Six rivets fasten a hardened gear ring to the dished flange of a winch drum and carry the drive between them.

- Stack: 6 mm ring and 2 mm steel flange, with 5.2 mm holes through both, 49 mm from the drum's axis.
- Drive torque 110 N m, shared by the six. It comes from a pinion that pushes on the ring's teeth 61.5 mm from the drum's axis, at a pressure angle of 20°.
- On the ring's side, the ring's bore edge is 6.5 mm from the hole's centre, and the frame's wall 6.5 mm from the ring's face.
- On the flange's side the dish is 4 mm deep; a strap runs across its mouth and must not be touched.
- Set cold, against a ring that must not crack.
- Outdoors, painted with the drum.
- 300,000 a year.

The torque puts 110 / 0.049 / 6 = 374 N on each rivet. Only the rivets hold the ring, so they also carry the pinion's push on its teeth, 110 / 0.0615 / cos 20° = 1,900 N, or 317 N each. Near the pinion the two add up to at most 691 N, or 35 MPa in a 5 mm shank. Strength is no problem, so I choose the steel for setting: soft cold-heading C10C, which upsets without pressing hard on the ring.

The manufactured head goes on the ring's side. It is flat, 8.5 mm across and 1 mm high, made in one blow, and bears wholly on the ring. Its outer edge has a 0.3 mm chamfer.

The tail is formed in the dish, against the flange. Set, it is 7.5 mm across and 2.5 mm high, which leaves 1.5 mm below the strap. It takes 2.5 × (7.5 / 5)² = 5.6 mm of shank beyond the 8 mm grip. Swelling to fill the 5.2 mm holes takes up to 8 × ((5.2 / 5)² − 1) = 0.7 mm more, so the rivet must be made with 6.3 mm beyond the grip. The unset rivet that the program draws with `is_set = False` has only the 5.6 mm, and must be made 0.7 mm longer. Because the tail is upset in place, it closes on whatever thickness the two sheets really have.

The part in FreeCAD (millimetres):

```python
"""Rivet."""

import FreeCAD as App
import Part
from FreeCAD import Vector

GEAR_T = 6
FLANGE_T = 2
RIVET_D = 5
RIVET_HEAD_D = 8.5
RIVET_HEAD_H = 1
RIVET_TAIL_D = 7.5
RIVET_TAIL_H = 2.5
is_set = True

grip = GEAR_T + FLANGE_T
tail_d = RIVET_TAIL_D if is_set else RIVET_D
tail_h = RIVET_TAIL_H * (RIVET_TAIL_D / tail_d) ** 2

head = Part.makeCylinder(RIVET_HEAD_D / 2, RIVET_HEAD_H, Vector(0, 0, -RIVET_HEAD_H))
bottom_edge = min(head.Edges, key=lambda e: e.CenterOfMass.z)
head = head.makeChamfer(0.3, [bottom_edge])

shank = Part.makeCylinder(RIVET_D / 2, grip)
tail = Part.makeCylinder(tail_d / 2, tail_h, Vector(0, 0, grip))

rivet = head.fuse(shank).fuse(tail).removeSplitter()

result = rivet
Part.show(result)
```
